This is the fixed core of a drone's outer-rotor motor: it holds the winding and two 12 x 24 x 6 mm bearings, and takes 150 N of upward thrust and 6 N m. Heights count from the mounting face. The winding's core has a 56 mm bore and spans 4.5 to 22.5 mm; its coils start at 2.3 mm. The rotor's 96 mm ring turns from 3 mm up and its 32 mm boss from 26 mm up, with a 15.8 mm spigot reaching down to 23.5 mm. The bearings span -2 to 4 mm and 17.5 to 23.5 mm, with spacers between their inner and outer rings. The mount is a 54 mm plinth with a 30.1 mm recess, 2 mm deep, whose floor keeps the lower bearing in, and four M4 screws from below on a 42 mm circle. Cooling air and the winding's leads must pass outside the plinth, the leads 36 mm from the axis. Yearly quantity is 1,200.

Both bearings must share one axis with the winding, so the through bore and the winding's register are turned in one chucking from 6061. The bore is 23.985 mm, a light press fit.

Thrust pushes the bearing stack upward against a 1.5 mm lip. Its root shears over π x 24 x 1.5 = 113 mm², which gives only 1.3 MPa. The lip's 21 mm opening clears the rotor's spigot.

A milled well removes metal between hub and register, leaving walls of 3.0 and 2.5 mm. Its floor stays 7 mm thick for the M4 threads. A 30 mm pilot below centres the base in the mount.

The 92 mm flange is 1.5 mm thick and clears the coils by 0.8 mm. Twelve 12 mm holes on a 36 mm radius lie outside the plinth; they admit air, and one takes the leads.

The part in OpenSCAD (millimetres):

```openscad
// Motor base.

$fn = 180;

eps = 0.01;

LEAD = 0.5;  // lead-in chamfer
PHASE_X = -36;
PHASE_D = 12;
BEARING_OD = 24;
BEARING_LAND = [15.8, 21];
BEARING_SEAT_D = BEARING_OD - 0.015;  // a light press fit for the 6901's outer rings
BASE_D = 92;
BASE_T = 1.5;
PILOT_D = 30;
PILOT_L = 2;
HUB_TOP = 25;
LIP_T = 1.5;
STATOR_BORE = 56;
STATOR_Z = 4.5;
STATOR_H = 18;
WELL_D = 51;
WELL_Z = 7;
MOTOR_PCD = 42;
BASE_VENTS = 12;

module bolt_circle(diameter, count, start = 0) {
    for (k = [0 : count - 1])
        rotate([0, 0, start + 360 * k / count])
            translate([diameter / 2, 0, 0])
                children();
}

// half section, as [radius, z]
MOTOR_BASE = [
    [BEARING_SEAT_D / 2 + 0.3, -PILOT_L],
    [PILOT_D / 2 - 0.3, -PILOT_L],
    [PILOT_D / 2, 0.3 - PILOT_L],
    [PILOT_D / 2, 0],
    [BASE_D / 2, 0],
    [BASE_D / 2, BASE_T],
    [STATOR_BORE / 2 + 1, BASE_T],
    [STATOR_BORE / 2 + 1, STATOR_Z],
    [STATOR_BORE / 2 - 0.02, STATOR_Z],
    [STATOR_BORE / 2 - 0.02, STATOR_Z + STATOR_H - LEAD],
    [STATOR_BORE / 2 - 0.02 - LEAD, STATOR_Z + STATOR_H],
    [WELL_D / 2, STATOR_Z + STATOR_H],
    [WELL_D / 2, WELL_Z],
    [PILOT_D / 2, WELL_Z],
    [PILOT_D / 2, HUB_TOP],
    [BEARING_LAND[1] / 2, HUB_TOP],
    [BEARING_LAND[1] / 2, HUB_TOP - LIP_T],
    [BEARING_SEAT_D / 2, HUB_TOP - LIP_T],
    [BEARING_SEAT_D / 2, 0.3 - PILOT_L]
];

module base() {
    difference() {
        rotate_extrude()
            polygon(MOTOR_BASE);

        // motor holes
        bolt_circle(MOTOR_PCD, 4, 45)
            translate([0, 0, -eps])
                cylinder(d = 4, h = WELL_Z + 2 * eps);

        // base vents
        bolt_circle(-2 * PHASE_X, BASE_VENTS)
            translate([0, 0, -eps])
                cylinder(d = PHASE_D, h = BASE_T + 2 * eps);
    }
}

base();
```
